I need the front wall of the catcher tank under our waterjet. It stands on the tank's floor plate and closes the ends of the two side walls, whose outer faces are 1,060 mm apart. A 6 mm ledge, 60 mm wide, lies on its top edge, 673 mm above the floor, and carries the rim.

For the leak test, water stands 759 mm above the floor, so it reaches 86 mm above this wall's top. In service the tank is always full of water and spent garnet. The jet's field ends 34 mm inside this wall, so a jet that falls straight does not cut it, but it is splashed all day. There are no pipes at this end. All seams must be watertight. It may bulge a few millimetres, not more. Sixty tanks a year.

The push of water and garnet and a watertight weld are nearly all that this wall has to deal with, so it is a plain plate: 1,060 x 673 mm in 6 mm S235, laser-cut and painted with the tank.

Take an upright strip held at floor and ledge. In the leak test, pressure rises from 0.8 kPa at the top to 7.4 kPa at the foot, which bends it with about 240 N mm per mm of width. Over 6²/6 that is 40 MPa, and the strip bulges about 3 mm. Garnet settled to the wall's top weighs about 17 kN/m³ under water, and about half of that pushes sideways: 5.7 kPa more at the foot. On top of the leak test's water, that makes about 405 N mm per mm, 68 MPa and a bulge of 5 mm. The side walls hold the real plate to about 3 mm. A 4 mm plate would bulge over three times as much.

The wall runs the full width and covers the ends of the sides, so both corner seams can be reached from outside. With no ribs or openings, garnet finds no shelf. Its edges are broken by 0.3 mm. A jet that leans back as it leaves thick work can reach the wall, so look over its inside for wear whenever the garnet is cleared out.

The model, in build123d:

```python
"""Tank front."""

import math
from build123d import *

BACK = (0, 1, 0)
LOW, HIGH = (Align.CENTER, Align.CENTER, Align.MIN), (Align.CENTER, Align.CENTER, Align.MAX)
EDGE_BREAK, HAND_GIRTH = 0.3, 300  # the chamfer on cut edges that a hand meets, and the way round an opening that it reaches into
TANK_W = 1060
TANK_T = 6
TANK_FOOT_T = 15
SKID = 60
RIM_Z = 760
TANK_Z = TANK_FOOT_T + SKID + TANK_T
WALL_H = RIM_Z - TANK_T - TANK_Z
SPIGOT_D = 33.25
SPIGOTS = [(300, 125), (-230, 715)]


def facing(way, points):
    """Places at the points whose z axis looks that way: holes go in against it, screw heads lie along it."""
    return [Plane(origin=p, z_dir=way).location for p in points]


def drill(places, d, depth):
    with Locations(*places):
        Cylinder(d / 2, depth, align=HIGH, mode=Mode.SUBTRACT)


def tank_end(rear):
    with BuildPart() as wall:
        Box(TANK_W, TANK_T, WALL_H, align=LOW)
        if rear:
            drill(facing(BACK, [(x, TANK_T / 2, z - TANK_Z) for x, z in SPIGOTS]), SPIGOT_D + 0.35, TANK_T)
    return wall.part


blank = tank_end(rear=False)
t = TANK_T

with BuildPart() as piece:
    add(blank)
    skins = [face for face in piece.faces() if not any(math.isclose(edge.length, t, abs_tol=0.001) for edge in face.edges())]
    loops = [face.outer_wire() for face in skins] + [loop for face in skins for loop in face.inner_wires() if loop.length > HAND_GIRTH]
    rims = [edge for loop in loops for edge in loop.edges()]
    chamfer([edge for edge in rims if rims.count(edge) == 1], EDGE_BREAK)

result = piece.part
```
